Two of these parts, one at each side, carry an alternator's terminal board above its round steel frame, whose radius is 207.4 mm. The board's underside lies 250 mm above the shaft axis; it is 120 mm long and reaches 125 mm to each side of the axis, where two M8 bolts, 80 mm apart along the shaft, pass through it 110 mm out. Board, studs and cable ends weigh about 3 kg and see handling jolts of 2 g; one post must also give two M8 earth bolts for 16 mm² cables a sound path to the frame, the other must hold thin wires that run along the shaft, and 800 posts are needed a year.

One folded bracket can be support, earth point and wire holder at once. It is laser-cut and folded from 4.76 mm S235, welded to the frame and coated with it; the earth bolts' seats stay bare.

- **Shape:** an upright 110 mm long stands on the barrel, and its top flange turns in under the board. The upright is 133 mm out, beyond the board's edge, which leaves 9.5 mm for a spanner between the nuts under the flange and the bend.
- **Strength:** the whole jolt, 3 x 2 x 9.81 = 59 N, pushing sideways on one post 91 mm above its foot gives 59 x 91 / (110 x 4.76² / 6) = 13 MPa.
- **Earth:** two 9 mm holes, 28 mm apart, take the M8 bolts. The welded foot carries the current into the frame.
- **Wires:** two pairs of 6 mm holes, 72 mm apart, take cable ties.
- **One part for both sides:** each post has both sets of holes, so there is one blank and no left or right.

The model, in build123d:

```python
"""Terminal post."""

from math import radians, sin, sqrt, tan
from build123d import *

SIDES = (-1, 1)  # the two signs, for holes in pairs about a middle
RAIL_T = 4.76
BARREL_R = 207.4
BOARD_Y = 125
BOARD_Z = 250
TERMINAL_POST_Y, BOX_EARTH_Z = BOARD_Y + 8, 205
BOX_EARTH_PITCH = 28
X, Y, Z = Vector(1, 0, 0), Vector(0, 1, 0), Vector(0, 0, 1)
WAYS = {"x": X, "y": Y, "z": Z}


def across(axis, at):
    return {"x": Plane.YZ.offset(at), "y": Plane.XZ.offset(-at), "z": Plane.XY.offset(at)}[axis]


def about(middle, width):
    return middle - width / 2, middle + width / 2


def both(half):
    return -half, half


def blended(points, radii, close=False):
    """A line through points, with a tangent arc at each corner that has a radius."""
    points, spans = [Vector(p) for p in points], []
    for k, (p, r) in enumerate(zip(points, radii)):
        if r and (close or 0 < k < len(points) - 1):
            a, b = (points[k - 1] - p).normalized(), (points[(k + 1) % len(points)] - p).normalized()
            half = radians(a.get_angle(b)) / 2
            spans.append((p + a * (r / tan(half)), p + (a + b).normalized() * (r / sin(half) - r), p + b * (r / tan(half))))
        else:
            spans.append((p,))
    edges = []
    for k, span in enumerate(spans):
        if len(span) == 3:
            edges.append(Edge.make_three_point_arc(*span))
        onward = spans[(k + 1) % len(spans)][0]
        if (close or k < len(spans) - 1) and (onward - span[-1]).length > 1e-6:
            edges.append(Edge.make_line(span[-1], onward))
    return Wire(edges)


def outline(*points):
    """A sketch from corners (u, v) or (u, v, radius)."""
    return Sketch([Face(blended([p[:2] for p in points], [p[2] if len(p) > 2 else 0 for p in points], close=True))])


def repeated(sketch, places):
    return Sketch([place * face for face in sketch.faces() for place in places])


def at_centres(sketch, centres):
    return repeated(sketch, [Pos(*centre) for centre in centres])


def discs(d, centres=((0, 0),), bore=0):
    with BuildSketch() as s:
        Circle(d / 2)
        if bore:
            Circle(bore / 2, mode=Mode.SUBTRACT)
    return at_centres(s.sketch, centres)


def pad(axis, span, sketch, mode=Mode.ADD):
    """Extrudes a sketch over a span of an axis, or of a plane's normal."""
    low, high = sorted(span)
    plane, way = (axis.offset(low), axis.z_dir) if isinstance(axis, Plane) else (across(axis, low), WAYS[axis])
    return extrude(plane * sketch, high - low, dir=way, mode=mode)


def cut(axis, span, sketch):
    pad(axis, span, sketch, Mode.SUBTRACT)


def fold(axis, span, line, t, r=None):
    """Folded sheet: line is one of its faces, the metal lies to the left of it (to the right if t is negative)."""
    r = r or bend_radius(abs(t))
    points = [Vector(p) for p in line]
    lefts = [Z.cross(b - a).normalized() for a, b in zip(points, points[1:])]
    face, back = [], []
    for p, a, b in zip(points, [lefts[0], *lefts], [*lefts, lefts[-1]]):
        q, bend = p + (a + b) * (t / (1 + a.dot(b))), a.cross(b).Z * t
        radii = (0, 0) if abs(bend) < 1e-9 else (r + abs(t), r) if bend > 0 else (r, r + abs(t))
        face.append((p.X, p.Y, radii[0]))
        back.append((q.X, q.Y, radii[1]))
    pad(axis, span, outline(*face, *reversed(back)))


def bend_radius(t):
    return 2 if t < 2 else 4 if t < 4 else 6 if t < 6 else 10


CLEARANCE = {2.9: 3.4, 4: 4.5, 4.2: 5, 5: 5.5, 6: 6.6, 8: 9, 10: 11, 12: 13.5}
POST_TIES = [(s * 36, BOX_EARTH_Z) for s in SIDES]

inner = TERMINAL_POST_Y
with BuildPart() as p:
    fold("x", both(55), [(inner, sqrt(BARREL_R ** 2 - inner ** 2)), (inner, BOARD_Z - RAIL_T), (BOARD_Y - 30, BOARD_Z - RAIL_T)], -RAIL_T)
    cut("z", (BOARD_Z - RAIL_T, BOARD_Z), discs(CLEARANCE[8], [(s * 40, BOARD_Y - 15) for s in SIDES]))
    cut("y", (inner, inner + RAIL_T), discs(CLEARANCE[8], [(x, BOX_EARTH_Z) for x in about(0, BOX_EARTH_PITCH)]))
    cut("y", (inner, inner + RAIL_T), discs(6, [(x, z + s * 6) for x, z in POST_TIES for s in SIDES]))

result = p.part
```
